Three of these sleeves hold a spring brake's magnet at its distance from a steel counterplate, and between the two lie a 10 mm friction disc, a 12 mm pressure plate and a working gap of 0.3 mm. An M6 bolt, tightened to about 9 kN, runs through each on a 68 mm radius; the counterplate is 7.5 mm thick with a 10 mm hole, and the aluminium floor under it has a hole 10.2 mm wide and 4.5 mm deep. The pressure plate slides along the sleeves in notches 13.6 mm wide and leans on them with its share of the 90 N·m braking torque. Annual quantity: 1,200.

Everything rests on one length: 10 + 12 + 0.3 = 22.3 mm from shoulder to end. The sleeve is turned from C45 and faced to that size last, so the gap needs no adjusting, provided that the shoulder lies flat on the counterplate. A plain corner would prevent that: turning leaves a radius of 0.2 to 0.4 mm there, which rides on the plain edge of the counterplate's hole and can widen the 0.3 mm gap by as much. So the pilot has a groove 1 mm wide and 0.3 mm deep right under the shoulder. Its corner radii, at most 0.2 mm, end 0.09 mm short of the hole's edge, and 1.4 mm of wall remains there.

The body is 13 mm across, leaving the notches 0.3 mm on each side. Below the shoulder a 10.02 mm pilot is pressed through the counterplate and stands 4 mm into the floor as a hollow dowel. If friction under the bolts gave way, each pilot would carry 90 / 0.068 / 3 = 441 N, only 13 MPa on the aluminium over the 3.5 mm behind its lead-in.

The bore is 6.6 mm for the bolt. The tightest spot is the shoulder, a ring of 54 mm²: 9 kN there is 167 MPa, which C45 bears. Lead-ins of 0.5 mm at the outer ends help the pilot into its hole and let the plate slide on.

The part in build123d (millimetres):

```python
"""Brake sleeve."""

import math
from build123d import *

LEAD = 0.5  # lead-in chamfer
PRESS = 0.02
CLEAR = {3: 3.4, 4: 4.5, 5: 5.5, 6: 6.6, 8: 9}
FLOOR_AT = 459
SLEEVE_R = 6.5
SLEEVE_PILOT = 5
SLEEVE_SUNK = 4
GROOVE_W = 1  # right under the shoulder, which then lies flat on the counterplate
GROOVE_DEPTH = 0.3
GROOVE_CORNER = 0.2  # at most, to clear the edge of the counterplate's hole
GROOVE_R = SLEEVE_PILOT + PRESS / 2 - GROOVE_DEPTH
COUNTER_T = 7.5
DISC_T = 10
PLATE_T = 12
AIR_GAP = 0.3
DISC_FACE = FLOOR_AT + COUNTER_T
PLATE_AT = DISC_FACE + DISC_T
MAGNET_AT = PLATE_AT + PLATE_T + AIR_GAP
SLEEVE_L = MAGNET_AT - DISC_FACE


def polar(r, angle, z=0):
    return Vector(r * math.cos(math.radians(angle)), r * math.sin(math.radians(angle)), z)


def outline(points, plane=Plane.XY):
    """A closed sketch through the points; a third number rounds that corner."""
    with BuildSketch(plane) as sketch:
        with BuildLine():
            Polyline(*[p[:2] for p in points], close=True)
        make_face()
        for u, v, radius in (p for p in points if len(p) == 3):
            fillet(sketch.vertices().sort_by_distance((u, v, 0))[0], radius)
    return sketch.sketch


def section(points, start=0, turn=0):
    """Half a round piece, from (radius, station) points; the piece's z = 0 lies at the station start."""
    return outline(points, Plane((0, 0, -start), polar(1, turn), polar(1, turn - 90)))


SLEEVE_END = -COUNTER_T - SLEEVE_SUNK
SLEEVE_OUTSIDE = [(SLEEVE_PILOT - LEAD, SLEEVE_END), (SLEEVE_PILOT + PRESS / 2, SLEEVE_END + LEAD), (SLEEVE_PILOT + PRESS / 2, -GROOVE_W),
                  (GROOVE_R, -GROOVE_W, GROOVE_CORNER), (GROOVE_R, 0, GROOVE_CORNER), (SLEEVE_R, 0),
                  (SLEEVE_R, SLEEVE_L - LEAD), (SLEEVE_R - LEAD, SLEEVE_L)]

with BuildPart() as sleeve:
    revolve(section([(CLEAR[6] / 2, SLEEVE_END), *SLEEVE_OUTSIDE, (CLEAR[6] / 2, SLEEVE_L)]), Axis.Z)

result = sleeve.part
```
